Inside a robot's base, a circuit board and a holder with four AA-size cells need a carrier that comes out together with the rear connector panel. The datum is the middle of the panel's inner face. The panel offers two 4.5 mm holes, 24 mm to each side and 58 mm below the datum. Everything must pass through the base's window, which is 84 mm wide and 138 mm high with 9 mm corners, centred on the datum, and may reach 85 mm inward. Air fittings on the panel hang down to 11 mm below the datum and reach 13 mm in. The board measures 52 x 70 mm, with 3.2 mm holes on 44 x 62 mm. The holder is 58 x 63 x 15 mm with two M3 holes 36 mm apart, and its cells, which it grips in clips, are changed by hand. Expect jolts in transport. 300 are made a year.

Board and cell holder have nearly the same outline, so I stack them on one shelf: the board above on spacers, the holder hanging below, where the cells can be pulled out of their clips once the panel is drawn. That keeps the depth to 77 mm.

A single bend does it. The flange, 24 mm high, lies on the panel and takes two M4 clinch nuts, so the screws go in from outside. The shelf is 76 mm wide, which leaves 4 mm on each side in the window, and its top lies 43 mm below the datum, clear of the air fittings. The flange's lower corners are the tight spot: left square, they come within 0.4 mm of the window's rounded corners, and the screws' play in the 4.5 mm holes can take 0.25 mm of that. The panel has as much play again on its own screws, 0.5 mm in all, so a square-cornered tray can catch there. All four corners of the blank are therefore rounded to 5 mm, which leaves 2 mm at the window, and still 1.5 mm when all the play is taken up.

2 mm DC01 sheet holds clinch nuts and pressed spacers well and is stiff enough for about 100 g. The nuts in the flange sit 15 mm below the shelf's top, away from the bend. Laser cutting makes all eight holes in the flat, and zinc plating follows. A hand passes the cut edges at every change of cells, so those of the outline are broken by 0.3 mm before plating. The holes' edges stay as cut, because the nuts and spacers need that metal for their grip.

The part in CadQuery (millimetres):

```python
"""Board tray. The origin is the robot's: the brief's datum lies at (-163, 0, 101), with x into the base and z up."""

import cadquery as cq


def pairs(*spots):
    return [(x, side * y) for x, y in spots for side in (1, -1)]


CLINCH_HOLE = {3: 4.2, 4: 5.4}
SHEET_T = 2
BEND_R = 2
BACK = -163
WINDOW_Z = 101
TRAY_Z, TRAY_END, TRAY_W, TRAY_FOOT, TRAY_SCREWS = 58, -86, 76, 34, [(-24, -58), (24, -58)]
TRAY_R = 5  # square corners could catch in the window's round ones
EDGE_BREAK = 0.3  # on the outline, which a hand meets; the holes' edges stay as cut
BOARD_HOLES = pairs((-22, 31), (22, 31))
BACKUP_X = -117
HOLDER_SCREWS = [(-18, 0), (18, 0)]

BACK_FACE = cq.Workplane("YZ", origin=(BACK + SHEET_T, 0, WINDOW_Z))
TOP_FACE = cq.Workplane("XY", origin=(BACKUP_X, 0, TRAY_Z))

tray = (
    cq.Workplane("XZ", origin=(0, TRAY_W / 2, 0))
    .polyline([
        (TRAY_END, TRAY_Z),
        (BACK, TRAY_Z),
        (BACK, TRAY_FOOT),
        (BACK + SHEET_T, TRAY_FOOT),
        (BACK + SHEET_T, TRAY_Z - SHEET_T),
        (TRAY_END, TRAY_Z - SHEET_T),
    ])
    .close()
    .extrude(TRAY_W)
)

# the bend, inside and outside
tray = tray.edges(
    cq.selectors.NearestToPointSelector((BACK + SHEET_T, 0, TRAY_Z - SHEET_T))
).fillet(BEND_R)
tray = tray.edges(
    cq.selectors.NearestToPointSelector((BACK, 0, TRAY_Z))
).fillet(BEND_R + SHEET_T)

tray = tray.edges().filter(lambda e: e.Length() < SHEET_T + 0.1).fillet(TRAY_R)
# all edges but those across the sheet's thickness and along the bend
tray = (
    tray.edges()
    .filter(lambda e: SHEET_T + 0.1 < e.Length() < TRAY_W - 0.1)
    .chamfer(EDGE_BREAK)
)

tray = tray.copyWorkplane(BACK_FACE).pushPoints(TRAY_SCREWS).hole(CLINCH_HOLE[4])
tray = tray.copyWorkplane(TOP_FACE).pushPoints(BOARD_HOLES + HOLDER_SCREWS).hole(CLINCH_HOLE[3])

result = tray
```
